- Ends the travel of a carriage on a vertical profile rail; one at each end.
- Datum: the rail's top face, on the axis of its last fixing hole. The rail is 23 mm wide and 22 mm high.
- That hole has an 11 mm counterbore, 9 mm deep, and goes on at 7 mm to an M6 thread in the column behind.
- The guide block's end face comes along the rail. It is solid from just above the rail's top face to 16 mm above it. It belongs to a plastic end cap, 14 mm thick, that keeps the balls in; the block's steel body starts behind it.
- A grease nipple stands out of that end, 17 mm to one side of the rail's centre line. Its collar is 8 mm across; don't touch it.
- Load: at most 3.1 kN along the rail, if the lift screw (4 mm lead) is driven on at 2 N·m; friction in the screw is left out, to be safe.
- Dry, dusty halls. 120 a year.

The stop has to take 3.1 kN sideways without relying on a screw's friction. So it has a spigot, 10.9 mm across and 8.5 mm long, that sits in the rail's own 11 mm counterbore. Around the 6.6 mm screw hole the spigot has 59 mm² of steel, which gives 52 MPa in shear even if the screw carries nothing.

Above the rail it is a plain disc, 22 mm across and 8 mm thick. That meets a steel striker on the carriage plate over 6.5 mm of its thickness. It also stays inside the nipple's collar, which starts 13 mm from the centre line, while the disc ends at 11.

The disc mustn't meet the block itself, whose end is a plastic cap. At 3.1 kN its round edge would press about 200 MPa into plastic that yields at about 70, and a broken cap lets the balls out. So the carriage plate's designer is asked for a T-shaped striker of 10 mm steel S355 on each end of the plate, with two M6 screws through its 34 mm wide head. Its stem is 16 mm wide, which leaves room for a grease gun on the nipple, and reaches down to 1 mm above the rail. The disc pushes on the stem about 14 mm from the plate's edge. That gives 160 MPa of bending in the stem and about 2.5 kN in each screw. Against steel, the disc's edge only takes a flat about half a millimetre wide.

At the top the plate ends 4 mm short of the cap's face, so its designer is also asked to make it 5 mm longer there. At the bottom it already stands 16 mm ahead of the cap. The strikers cost 11 mm of travel at the top and 26 mm at the bottom. The stop is fitted only together with them.

Being round, it needs no alignment when it is fitted. Everything is concentric, so it is turned and parted off a bar of free-cutting steel, then zinc plated. Small chamfers lead the spigot in and break the top edge.

The part in build123d (millimetres):

```python
"""Rail stop."""

from build123d import *

CLEAR = {3: 3.4, 4: 4.5, 5: 5.5, 6: 6.6, 8: 9, 10: 11}
LEAD = 0.5  # lead-in chamfer of seats and shaft ends
STOP_D, STOP_T, STOP_SPIGOT = 22, 8, (10.9, 8.5)  # the spigot sits in the rail's counterbore


def outline(corners):
    """A face through corners (x, y) or (x, y, radius), anticlockwise."""
    face = Face(Wire.make_polygon([c[:2] for c in corners]))
    for x, y, radius in (c for c in corners if len(c) > 2):
        face = face.fillet_2d(radius, [face.vertices().sort_by_distance((x, y, 0))[0]])
    return face


def half_section(points):
    """Points (radius, z) or (radius, z, fillet) as a face to revolve about the z axis."""
    return Plane.XZ * outline(points)


r, hole, spigot, low = STOP_D / 2, CLEAR[6] / 2, STOP_SPIGOT[0] / 2, -STOP_SPIGOT[1]
with BuildPart() as stop:
    revolve(half_section([(hole, low), (spigot - LEAD, low), (spigot, low + LEAD), (spigot, 0), (r, 0), (r, STOP_T - LEAD), (r - LEAD, STOP_T), (hole, STOP_T)]))

result = stop.part
```
